Two of these carry the lid of a lab centrifuge, so we need 4,000 a year. Distances run along the pin from the outer face of the bracket's first leg.

- Bracket: two steel legs, 3 mm thick, at 0 to 3 and 44 to 47, with 8 mm holes.
- Lid arm: 2 mm steel at 39 to 41, with an 8 mm hole; it swings through 90°.
- A plastic sleeve and a spacer, both of 8.2 mm bore, fill the space between.
- Load: 800 N across the pin at the lid arm, when someone pushes the middle of the open lid's edge against its stop.
- Beyond the second leg there are about 8 mm of free room.
- It must go in from one end after the springs are in place, and come out again for service.
- Wiped down with 70% ethanol, never oiled.

The load sits close to the second leg, which keeps the bending small: 800 x 38.5 x 5.5 / 44 = 3,850 N mm. On a 7.94 mm pin that is 78 MPa, far under the yield of stainless 303. A 6 mm pin would see about 180 MPa and need bushes in the 8 mm holes.

The steel stands wiping without a coating that the swinging arm would wear off, and 303 turns freely. The pin comes complete from bar.

An 11 mm head, 2 mm thick, stops it at the first leg. At the other end a groove of 6 mm diameter takes an E-clip, so the pin can be pushed in last and taken out with a screwdriver. The groove starts at 47.2 mm. With a clip 0.7 mm thick in the 0.75 mm groove, that leaves 0.25 mm of end play and keeps the thin section outside the loaded length. The tip is chamfered to find the holes and ends at 49.7 mm, inside the free room.

The model, in CadQuery:

```python
"""Hinge pin."""

import cadquery as cq

BRACKET_W = 47
HINGE_D = 8

PIN_GROOVE = (6, BRACKET_W + 0.2, 0.75)  # for an E-clip 6: diameter, height, width
groove_d, groove_z, groove_width = PIN_GROOVE
pin_r = HINGE_D / 2 - 0.03

# Head, shank and the chamfered end beyond the E-clip's groove
pin = (
    cq.Workplane("XY")
    .workplane(offset=-2)
    .circle(5.5)
    .extrude(2)
    .faces(">Z")
    .workplane()
    .circle(pin_r)
    .extrude(groove_z + 2.5)
    .faces(">Z")
    .chamfer(0.5)
)

groove = (
    cq.Workplane("XY", origin=(0, 0, groove_z))
    .circle(3 * groove_d / 2)
    .circle(groove_d / 2)
    .extrude(groove_width)
)

result = pin.cut(groove)
```
